Body of a static eliminator bar. It holds circuit boards beside 7 kV sockets and feeds dry air at 0.7 MPa to three nozzles. 6,000 a year, 0 to 50 °C.

Datum: mid-length x, crown y, middle plane z (mm).
- End caps, 30 x 52, at x ±140: ST2.9 tapping screws at y 9, z ±8.3, 9 deep; air seal, O-ring 7 x 1.5, round y 7.5.
- Two boards, 26.6 x 1.6, centred on y 26, inner faces at z ±5.4, slid in endways. Copper on the inner faces ends at y 32.
- Two 7 kV leads, 2 thick, from the boards to the sockets at x 36 and 124, z ±2.
- Nozzles at x −80, 0, 80: body 8, shoulder at y 16, M6 x 0.75 from y 14 to 9.5, O-ring 5 x 1 behind the thread.
- Sockets at the same x: 22 wide, base at y 41, dowels 1.8 x 2 at z ±9.7.
- Snap-on cover from y 43.5: barbs reach in to z ±12.6 and catch at y 45.
- Side z +15: openings for two modular plugs, eight lamps and three adjusters, to the panel drawing.

Nearly every neighbour runs the full length or repeats along it, so one extruded section does most of the work. ABS insulates the 7 kV parts. The profile is sawn slightly long and its ends are milled to 280 mm, since saw marks would leak under the end caps' O-rings.

The side walls are 2 mm. A 5 mm air passage runs at y 7.5, with 2.8 mm of wall to the nearest hollow. The hollows keep the crown from becoming one thick lump. Screw ports of 2.3 mm are extruded too, each slit into a hollow, so nobody drills them.

Board grooves leave 0.3 mm of play all round. Below them an 8.4 mm throat passes the nozzles and the two leads. The shelf on either side of it separates the boards from the sockets. The throat itself is open, and the way through it from the sockets' bare 7 kV contacts to the boards' copper is 11 mm, so the copper must end at y 32. Hooks along both edges overlap the cover's barbs by 0.7 mm.

Milling adds the panel openings, dowel holes and nozzle seats. A 6.5 mm seat bore squeezes the O-ring by 25%. The thread grips over about 4 mm, against a thrust of 0.7 MPa x 33 mm² = 23 N.

The part in CadQuery (millimetres):

```python
"""Housing."""

import math

import cadquery as cq

LENGTH, WIDTH, WALL, CROWN_R, SHOULDER_R = 280, 30, 2, 17, 12
GROOVE_Y, GROOVE_DEEP, SEAM_Y = 41.5, 0.5, 43.5
HEIGHT = 52
BAY_Y0, BAY_Y1, SHELF_Y, THROAT, RAILS = 14, 38, 41, 8.4, 22.4  # electronics bay and socket rails
HOOK_Y = 45
HOOK_END = 46.5
HOOK_ROOT = 12.4
HOOK_TIP = 13.3
SNAP_PLAY = 0.3
AIR_Y, AIR_D, DECK_Y, VOID_AT, VOID_D = 7.5, 5, 16, (5.4, 6.6), 3.2  # air passage, the wall that takes the nozzles, hollows
CROWN_PORT = (9, 8.3)
PORT_D = 2.3
PORT_SLIT = 1.1
JACK_WINDOWS = [(-135, -117, 14.5, 32, 2), (-112.5, -98, 14.5, 32, 2)]
ROW_Y = 32.5
LAMP_PITCH = 8.5
LAMP_GROUPS = [(-87.5, 2), (-69.5, 3), (-43, 3)]
LAMPS = [(x + k * LAMP_PITCH, ROW_Y) for x, count in LAMP_GROUPS for k in range(count)]
DIALS, DIAL_D, TRIMMER, TRIMMER_D = [(-16.5, ROW_Y), (-0.5, ROW_Y)], 6, (-0.5, 17.5), 3.8
DIFFUSER, DIFFUSER_T, LAMP_HOLE = (-92.5, -21, 27.5, 37.5, 2), 0.25, 5
DIFFUSER_PLAY = 0.2
BOARD_Y, BOARD_W, BOARD_T, BOARD_Z, BOARD_PLAY = 26, 26.6, 1.6, 5.4, 0.3  # boards either side of the nozzles
STATIONS = (-80, 0, 80)
DOWEL_Y = 9.7
DOWEL_HOLE = 2
M6, M6_PITCH, TAPPED, DRILLED = 6, 0.75, 9.5, 11.2  # the nozzles screw into the passage wall, M6 x 0.75
SEAT_D = 6.5
SEAT_L = 2.2
SEAT_LEAD = 0.3


def section():
    """Workplane at the bar's end, x along the height and y across the width."""
    return cq.Workplane("YZ", origin=(-LENGTH / 2, 0, 0))


def band(y0, y1, width):
    return section().center((y0 + y1) / 2, 0).rect(y1 - y0, width).extrude(LENGTH)


def window(x0, x1, y0, y1, r, depth):
    """Rounded rectangular cutter, sunk into the front face."""
    return (
        cq.Workplane("XY", origin=((x0 + x1) / 2, (y0 + y1) / 2, WIDTH / 2 - depth))
        .rect(x1 - x0, y1 - y0)
        .extrude(depth)
        .edges("|Z")
        .fillet(r)
    )


def outline():
    """The bar's section: round crown, flat sides."""
    # the shoulder arcs are tangent to the crown and to the flat sides
    reach = CROWN_R - SHOULDER_R
    rise = WIDTH / 2 - SHOULDER_R
    run = math.sqrt(reach**2 - rise**2)
    side_y = CROWN_R - run
    crown_y, crown_z = CROWN_R - run * CROWN_R / reach, rise * CROWN_R / reach
    return (
        section()
        .moveTo(GROOVE_Y, WIDTH / 2)
        .lineTo(side_y, WIDTH / 2)
        .tangentArcPoint((crown_y, crown_z), relative=False)
        .threePointArc((0, 0), (crown_y, -crown_z))
        .tangentArcPoint((side_y, -WIDTH / 2), relative=False)
        .lineTo(GROOVE_Y, -WIDTH / 2)
        .close()
    )


hook = [(HOOK_END, HOOK_ROOT), (HOOK_Y, HOOK_TIP), (HOOK_Y, HOOK_ROOT), (GROOVE_Y, HOOK_ROOT)]
hooks = section().polyline(hook + [(y, -z) for y, z in reversed(hook)]).close().extrude(LENGTH)

housing = (
    outline()
    .extrude(LENGTH)
    .union(band(GROOVE_Y, SEAM_Y - SNAP_PLAY, WIDTH - 2 * GROOVE_DEEP))
    .union(hooks)
    .cut(band(BAY_Y0, BAY_Y1, WIDTH - 2 * WALL).edges("|X").fillet(1))
    .cut(band(BAY_Y1, SHELF_Y, THROAT))
    .cut(band(SHELF_Y, HEIGHT, RAILS))
    .union(band(BAY_Y0, DECK_Y, 2 * BOARD_Z))
    .cut(section().center(AIR_Y, 0).circle(AIR_D / 2).extrude(LENGTH))
)

# board slots and crown hollows, alike on both sides
board = (
    section()
    .center(BOARD_Y, BOARD_Z + BOARD_T / 2)
    .rect(BOARD_W + 2 * BOARD_PLAY, BOARD_T + 2 * BOARD_PLAY)
    .extrude(LENGTH)
)
dy, dz = CROWN_PORT[0] - VOID_AT[0], CROWN_PORT[1] - VOID_AT[1]
slit = (
    section()
    .center(VOID_AT[0] + dy / 2, VOID_AT[1] + dz / 2)
    .slot2D(math.hypot(dy, dz) + PORT_SLIT, PORT_SLIT, math.degrees(math.atan2(dz, dy)))
    .extrude(LENGTH)
)
hollows = (
    section()
    .center(*VOID_AT)
    .circle(VOID_D / 2)
    .extrude(LENGTH)
    .union(section().center(*CROWN_PORT).circle(PORT_D / 2).extrude(LENGTH))
    .union(slit)
)
for cutter in (board, hollows):
    housing = housing.cut(cutter).cut(cutter.mirror("XY"))

# front face: jack windows, lamps, dials, trimmer and the diffuser's recess
for jack in JACK_WINDOWS:
    housing = housing.cut(window(*jack, WALL + 1))
front = cq.Workplane("XY", origin=(0, 0, WIDTH / 2))
for places, d in ((LAMPS, LAMP_HOLE), (DIALS, DIAL_D), ([TRIMMER], TRIMMER_D)):
    housing = housing.copyWorkplane(front).pushPoints(places).hole(d, WALL + 1)
x0, x1, y0, y1, r = DIFFUSER
housing = housing.cut(
    window(
        x0 - DIFFUSER_PLAY,
        x1 + DIFFUSER_PLAY,
        y0 - DIFFUSER_PLAY,
        y1 + DIFFUSER_PLAY,
        r + DIFFUSER_PLAY,
        DIFFUSER_T,
    )
)

# nozzle seats and threads, then the dowel holes in the shelf
nozzles = [(0, x) for x in STATIONS]
dowels = [(z, x) for x in STATIONS for z in (-DOWEL_Y, DOWEL_Y)]
housing = (
    housing.copyWorkplane(cq.Workplane("ZX", origin=(0, DECK_Y, 0)))
    .pushPoints(nozzles)
    .cskHole(SEAT_D, SEAT_D + 2 * SEAT_LEAD, 60, SEAT_L)
    .pushPoints(nozzles)
    .hole(M6, TAPPED)
    .pushPoints(nozzles)
    .hole(M6 - M6_PITCH, DRILLED)
    .copyWorkplane(cq.Workplane("ZX", origin=(0, SHELF_Y, 0)))
    .pushPoints(dowels)
    .hole(DOWEL_HOLE, SHELF_Y - BAY_Y1)
)

result = housing
```
